- Keeps paper dust out of the encoder well at the back of a servo motor.
- It lies between a cast rim and a flat sheet lid, which four stops hold 1.0 mm above the rim.
- Measured from the motor's axis, the well's opening reaches 49.3 mm to each side, 51 up (52.5 for a short way in the middle) and 50.5 down. The lid reaches 52.4 to each side, 54.5 up and 53.6 down. Both have sloping corners. The well also steps inward round the stops: its edge passes the upper two at 25 to each side and about 41 up, and the lower two at 41.5 to each side and 23 down.
- The stops are 5.5 mm across, at (±29.5, 46.7) and (±47.3, −28.5), with a screw through each. They must sit bare against the lid.
- The lid is thin and has only those four screws, so the gasket must press back softly.
- About 108 °C, dry. The lid comes off whenever the encoder is changed.
- 5,000 a year.

A thin lid on four screws would bow over hard rubber, so the gasket is closed-cell silicone foam, cut on a steel-rule die. Silicone stands the 108 °C, at which neoprene or polyethylene foam would soon lose its spring. It is 1.5 mm thick and the stops close it to 1.0, a squeeze of one third.

The band is a little over 3 mm wide along the straight sides, which is about what the lid leaves beside most of the well. At the four stops its outer edge steps inward and passes them on the inside. The stops then touch the lid directly, and the screw holes lie outside the sealed area, so they need no seals of their own.

It is one closed ring with no joint to leak, and its left and right halves mirror each other, so it can't be fitted wrong side out.

The part in CadQuery (millimetres):

```python
"""Lid gasket."""

from math import sin, tan
import cadquery as cq

GASKET = [(26.6, 54.5, 1), (26.6, 43.8, 2.5), (34.2, 43.8, 0.5), (34.2, 41, 2), (52.4, 21, 5), (52.4, -25.6, 1), (44.4, -25.6, 2.5), (44.4, -33.5, 0.5), (41.5, -33.5, 2), (22, -53.6, 4)]
GASKET_WINDOW = [(23.5, 51, 2), (23.5, 40, 3), (30.8, 40, 1.5), (49.2, 19.7, 3), (49.2, -22.5, 2), (40.5, -22.5, 3), (40.5, -29.7, 1.5), (20.5, -50.3, 3)]
GASKET_T = 1.5


def both_sides(half):
    return [*half, *((-x, *rest) for x, *rest in reversed(half))]


def rounded(corners):
    """A closed outline through corners (x, y, radius)."""
    outline = cq.Workplane("XY")
    for k, (x, y, r) in enumerate(corners):
        here = cq.Vector(x, y, 0)
        back, ahead = ((cq.Vector(*corners[j % len(corners)][:2], 0) - here).normalized() for j in (k - 1, k + 1))
        half = back.getAngle(ahead) / 2
        start = here + back * (r / tan(half))
        middle = here + (back + ahead).normalized() * (r / sin(half) - r)
        end = here + ahead * (r / tan(half))
        outline = outline.lineTo(start.x, start.y) if k else outline.moveTo(start.x, start.y)
        outline = outline.threePointArc((middle.x, middle.y), (end.x, end.y))
    return outline.close()


gasket = rounded(both_sides(GASKET)).extrude(GASKET_T)
gasket = gasket.cut(rounded(both_sides(GASKET_WINDOW)).extrude(GASKET_T))

result = gasket
```
